Close the rear of a gripper's air cylinder, flush or below its rear face, which bolts flat against a plate. Depths are from that face.

The seat is 29 across and 3.4 deep, then narrows to 28. A single-turn retaining ring, 0.64 thick and 25.4 inside, sits in a groove that starts at 0.9. Beyond the groove a 20 degree lead-in ends at 2.25. The seal is an O-ring of 27 × 1 mm, laid in the seat before this part goes in.

When the piston is back, its hub, 14 across, reaches to 2.0 and a step 22 across reaches to 3.9. Neither may touch. Air at up to 7 bar pushes outward. Quantity: 500 a year.

I turn it from 6061-T6 bar. The push is 661 mm² × 0.7 MPa = 462 N, carried by a rim against the retaining ring.

The rim is 28.9 mm across and runs from 1.54, the ring's inner face, to 2.24, where the seat has narrowed to 29 mm and centres it. Outside it, a 21 mm face passes through the ring and stops 0.2 below the rear face.

A 27.4 mm step carries the O-ring and squeezes it 1 − 0.8 / 1 = 20%. Its last 0.6 mm tapers at 20 degrees, since it has to slide into a seal already lying in the seat.

A recess 16 mm across clears the piston's hub by 0.3. The web left is 1.5 mm thick: 0.75 × 0.7 × 8² / 1.5² = 15 MPa, so it could be thinner, but nothing is gained by that.

The part in build123d (millimetres):

```python
"""Bore plug."""

from math import radians, tan
from build123d import *

LEAD_IN = 0.3
SEAL_LEAD = 20  # degrees of a lead-in that an O-ring passes
SEAT_D = 29
RING_GROOVE_Z = 0.9
RING_T = 0.64
PLUG_D, PLUG_Z, PLUG_FLANGE = SEAT_D - 0.1, RING_GROOVE_Z + RING_T, 0.7  # the rim reaches the end of the seat's lead-in, which centres it
PLUG_FACE_D, PLUG_FACE_Z = 21, 0.2
PLUG_STEP_D, PLUG_END, PLUG_NOSE = 27.4, 3.6, 0.6  # the nose leads into the O-ring, which is laid in the body first
PLUG_RECESS_D, PLUG_RECESS_Z = 16, 1.7
ON_BASE = (Align.CENTER, Align.CENTER, Align.MIN)
HANGING = (Align.CENTER, Align.CENTER, Align.MAX)

with BuildPart() as plug:
    for d, start, end in ((PLUG_FACE_D, PLUG_FACE_Z, PLUG_Z), (PLUG_D, PLUG_Z, PLUG_Z + PLUG_FLANGE), (PLUG_STEP_D, PLUG_Z + PLUG_FLANGE, PLUG_END - PLUG_NOSE)):
        with Locations((0, 0, start)):
            Cylinder(d / 2, end - start, align=ON_BASE)
    chamfer(plug.edges().sort_by(Axis.Z)[0], LEAD_IN)
    with Locations((0, 0, PLUG_END)):
        Cone(PLUG_STEP_D / 2, PLUG_STEP_D / 2 - PLUG_NOSE * tan(radians(SEAL_LEAD)), PLUG_NOSE, align=HANGING)
        Cylinder(PLUG_RECESS_D / 2, PLUG_END - PLUG_RECESS_Z, align=HANGING, mode=Mode.SUBTRACT)

result = plug.part
```
